- Turns a piston's pull into the sideways motion of a gripper jaw.
- Datum: pivot axis and the mid-height of the pocket around it. The pocket is 9 mm high.
- Pivot: a hardened 3 mm pin across the whole pocket.
- Input: a 3 mm drive pin parallel to the pivot. It moves 2.75 mm to each side of mid-stroke on a straight line 7 mm from the pivot, and pushes with up to 46 N along that line.
- Output, at right angles to the input arm: a 4 mm wide jaw notch that must move 2.3 mm to each side.
- Height: the piston rod's tongue fills 1.25 mm to each side of mid-height, and comes within 3 mm of the pivot axis. The notch lies between 0.2 and 4 mm on one side of it.
- Play at each contact about 0.02 mm; greased; ten million cycles.
- Quantity: 2,400 a year.

Both paths are straight while the lever turns, so the input end is an open fork and the output end a round tip. The lever swings atan(2.75 / 7) = 21.4° to each side, and 2.3 mm of jaw travel then needs an arm of 2.3 / sin 21.4° = 6.3 mm.

The arms are 2.5 mm thick and clear the tongue by 0.15 mm. This puts them off-centre, so the hub runs 8.8 mm, almost the full pocket height, to keep the lever from tilting on its pin.

At the ends of the swing, 46 N along the line becomes 49 N square to the fork. It bends one fork prong, 1.24 mm thick where it curves into the arm about 2.5 mm away: 49 x 2.5 / 0.64 mm³ = about 190 MPa. Wear matters more than strength, so the lever is milled from 42CrMo4 and hardened to 50 HRC. Eye, fork and tip are then ground, to 3.02, 3.02 and 3.98 mm.

CAD program (CadQuery, mm):

```python
"""Lever. The arms lie about z = 0, near one end of the hub; the pocket's mid-height is at z = LEVER_Z (2.65)."""

import math
import cadquery as cq

LEAD_IN = 0.3
PIVOT_X = 7
PIVOT_D = 3
POCKET_WIDTH = 9
PISTON_STROKE = 5.5
JAW_STROKE = 4.6  # 4.5 and the play of the linkage
LEVER_PLAY = 0.02
DRIVE_PIN_D = 3
LEVER_T, LEVER_KNEE_D, LEVER_TIP_D, LEVER_NECK = 2.5, 5.5, 4, 2.6
LEVER_HUB_D, LEVER_BOSS, END_PLAY = 5.4, 0.5, 0.1  # the hub spans the pocket
FORK_LENGTH, FORK_HEAD_D, FORK_ROOT, LEVER_FILLET = 8.3, 5.5, 6.7, 1.1
SWING = math.degrees(math.atan2(PISTON_STROKE / 2, PIVOT_X))
TIP_ARM = JAW_STROKE / 2 / math.sin(math.radians(SWING))
FORK_WIDTH = DRIVE_PIN_D + LEVER_PLAY
HUB_LENGTH = POCKET_WIDTH - 2 * END_PLAY
LEVER_Z = HUB_LENGTH / 2 - LEVER_BOSS - LEVER_T / 2
HUB_ENDS = (LEVER_Z - HUB_LENGTH / 2, LEVER_Z + HUB_LENGTH / 2)
ROOT_R = 0.5  # at the foot of the hub's long end


def lever_blank():
    """The bell crank at mid-stroke about its pivot: fork toward -x, round tip toward -y."""
    plan = cq.Workplane("XY", origin=(0, 0, HUB_ENDS[0]))
    return (
        plan.moveTo(-FORK_ROOT, 0).circle(FORK_HEAD_D / 2).extrude(HUB_LENGTH)
        .intersect(plan.rect(2 * FORK_LENGTH, 2 * FORK_HEAD_D).extrude(HUB_LENGTH))
        .union(plan.circle(LEVER_KNEE_D / 2).extrude(HUB_LENGTH))
        .union(plan.moveTo(-FORK_ROOT / 2, 0).rect(FORK_ROOT, LEVER_NECK).extrude(HUB_LENGTH))
        .union(plan.moveTo(0, -TIP_ARM / 2).rect(LEVER_NECK, TIP_ARM).extrude(HUB_LENGTH))
        .union(plan.moveTo(0, -TIP_ARM).circle((LEVER_TIP_D - LEVER_PLAY) / 2).extrude(HUB_LENGTH))
        .edges("|Z")
        .filter(lambda e: any(math.isclose(abs(side), LEVER_NECK / 2, abs_tol=1e-4) for side in (e.Center().x, e.Center().y)))
        .fillet(LEVER_FILLET)
        .cut(plan.moveTo(-FORK_LENGTH, 0).slot2D(2 * (FORK_LENGTH - FORK_ROOT) + FORK_WIDTH, FORK_WIDTH).extrude(HUB_LENGTH))
        .edges("|Z").edges("<X")
        .filter(lambda e: math.isclose(abs(e.Center().y), FORK_WIDTH / 2, abs_tol=1e-4))
        .chamfer(LEAD_IN)
    )


eye, (low, high) = PIVOT_D + LEVER_PLAY, HUB_ENDS  # the eye is ground to run on a bought pin

long_step = (
    cq.Workplane("XZ")
    .moveTo(LEVER_HUB_D / 2, HUB_LENGTH)
    .lineTo(LEVER_HUB_D / 2, LEVER_T / 2 + ROOT_R)
    .tangentArcPoint((ROOT_R, -ROOT_R))
    .lineTo(2 * FORK_LENGTH, LEVER_T / 2)
    .lineTo(2 * FORK_LENGTH, HUB_LENGTH)
    .close()
    .revolve(360, (0, 0, 0), (0, 1, 0))
)
short_step = (
    cq.Workplane("XY", origin=(0, 0, low))
    .circle(2 * FORK_LENGTH)
    .circle(LEVER_HUB_D / 2)
    .extrude(LEVER_BOSS)
)

lever = (
    lever_blank()
    .cut(long_step)
    .cut(short_step)
    .faces(">Z").workplane(origin=(0, 0, high))
    .hole(eye)
    .faces("<Z or >Z").edges(cq.selectors.RadiusNthSelector(0))
    .chamfer(LEAD_IN)
)

result = lever
```
